This member ties the front and rear rotor supports of a cargo helicopter together along the cabin roof.

Origin: mid-length, on the underside of the roof frames.
- At each end, 1,740 mm from the origin, it meets the end of a support beam 60 wide and 120 deep, whose top is level with the frames' underside.
- Between them it passes under six frames, at most 550 apart. These are 30 mm square 6061 tube with a 2 mm wall.

In flight the cabin hangs between the rotors and pushes the member together with 7.3 kN. In a hard landing the heavy rotor drives sag and pull it with about 10 kN. It is inside, and dry. Cargo passes below, so keep it shallow. Two go in each aircraft, 24 a year.

The load runs straight along the member, so a plain length of box tube does the job: 60 x 40 with a 2 mm wall, sawn square to 3,480. It needs no holes.

I take 6061-T6 because the frames are of the same alloy, and the piece can be welded to them. Its wall matches theirs, so both sides of a weld heat alike. The width of 60 matches the support beams, which lets the side walls line up at the end joints.

The section has 384 mm². A pull of 10 kN gives 26 MPa, low enough for metal softened by welding. Under push, the frames hold it every 550 mm. Over that length it takes about 230 kN to buckle it, so the welded metal would yield first, near 40 kN, against 7.3. A depth of 40 is therefore ample, and takes only a third of the support beams' depth from the headroom.

CAD program (build123d, mm):

```python
"""Roof beam. x runs along it from one end, and z = 0 is at half its depth; the brief's origin is at x = 1740, z = 20."""

import math
from build123d import *

def tan(angle):
    return math.tan(math.radians(angle))


TUBE_WALL = 2
BEAM_W = 60
BEAM_IN = 1470
ROOF_BEAM_H = 40
MAST_X = 3210
ON = (Align.CENTER, Align.CENTER, Align.MIN)


def drill(bores):
    """Cuts the holes into the part that is being built."""
    for hole in {b[2:]: b for b in bores}.values():
        with Locations(*[Plane(b.at, z_dir=b.along) for b in bores if b[2:] == hole[2:]]):
            Cylinder(hole.d / 2, hole.depth, align=ON, mode=Mode.SUBTRACT)
            if hole.kind == "blind":
                Cylinder(hole.core / 2, hole.depth + 3 * hole.pitch, align=ON, mode=Mode.SUBTRACT)
                with Locations((0, 0, hole.depth + 3 * hole.pitch)):
                    Cone(hole.core / 2, 0, hole.core / 2 / tan(59), align=ON, mode=Mode.SUBTRACT)


def box_tube(width, height, wall):
    with BuildSketch() as tube:
        Rectangle(width, height)
        Rectangle(width - 2 * wall, height - 2 * wall, mode=Mode.SUBTRACT)
    return tube.sketch


ROOF_BEAM_LENGTH = 2 * (MAST_X - BEAM_IN)
width = BEAM_W
height = ROOF_BEAM_H
wall = TUBE_WALL
length = ROOF_BEAM_LENGTH
bores = ()
start = 0.0

with BuildPart() as tube:
    extrude(Plane.YZ.offset(start) * box_tube(width, height, wall), amount=length)
    drill(bores)

result = tube.part
```
